- Holds one side of a gearmotor against the underside of a small robot car's chassis plate. Two of them clamp each gearmotor.
- Datum: midway between the gearmotor's two screws, y away from the plate.
- Screws: M3, at y = +8.75 and −8.75 mm. The moulded case's hole pitch scatters by a few tenths.
- Plate: 2.5 mm acrylic, faces at y = −11.5 and −14 mm. The far face is free for the bracket to bear on.
- Plate openings: 11.8 × 2.8 mm. One is a closed slot, the other an edge notch 1.15 mm deep.
- Pull away from the plate: up to 15 N, from wheel load and motor stall.
- Floor: 33 mm from the axle, which lies at y = 0; keep 15 mm free.
- Dry indoor use. 120,000 a year.

The plate's openings are 2.8 mm wide, so a flat piece of the same 2.5 mm acrylic fits them and can be laser-cut from the same sheet.

I make it a T. The stem is 11.5 mm wide and passes through the opening. The head, 14.5 × 6 mm, stays behind the plate and takes the pull without a screw of its own. About 1.35 mm of shoulder bears on each side. In the notch only 1 mm of the thickness overlaps the plate, so 15 N gives 15 / (2 × 1.35 × 1) = 5.6 MPa. At the hole near the head the stem keeps 8.3 × 2.5 mm, or 0.7 MPa.

The far hole is a round 3.2 mm. The one near the head is a slot 4.4 mm long, which takes up the scatter in screw pitch. The stem ends at y = 12.8 mm, leaving 2.45 mm of acrylic beyond the hole and 20 mm to the floor. Its end corners are rounded to 2.5 mm.

CAD program (CadQuery, mm):

```python
"""Bracket."""

import cadquery as cq

M3_CLEAR = 3.2
SHEET = 2.5
STEM_W, STEM_TOP, STEM_CORNER = 11.5, 12.8, 2.5
HEAD_W, HEAD_H, HEAD_CORNER = 14.5, 6, 1.5  # behind the plate
BRACKET_SLOT_L = 4.4
BOX_H = 23
MOUNT_PITCH = 17.5
PLATE_TOP = -BOX_H / 2
PLATE_BACK = PLATE_TOP - SHEET

stem = (
    cq.Workplane("XY")
    .center(0, (STEM_TOP + PLATE_BACK) / 2)
    .rect(STEM_W, STEM_TOP - PLATE_BACK)
    .extrude(SHEET)
    .edges("|Z")
    .edges(">Y")
    .fillet(STEM_CORNER)
)

head = (
    cq.Workplane("XY")
    .center(0, PLATE_BACK - HEAD_H / 2)
    .rect(HEAD_W, HEAD_H)
    .extrude(SHEET)
    .edges("|Z")
    .edges("<Y")
    .fillet(HEAD_CORNER)
)

mount_holes = (
    cq.Workplane("XY")
    .pushPoints([(0, MOUNT_PITCH / 2)])
    .circle(M3_CLEAR / 2)
    .extrude(SHEET)
)

mount_slot = (
    cq.Workplane("XY")
    .pushPoints([(0, -MOUNT_PITCH / 2)])
    .slot2D(BRACKET_SLOT_L, M3_CLEAR, 90)
    .extrude(SHEET)
)

bracket = stem.union(head).cut(mount_holes).cut(mount_slot)

result = bracket
```
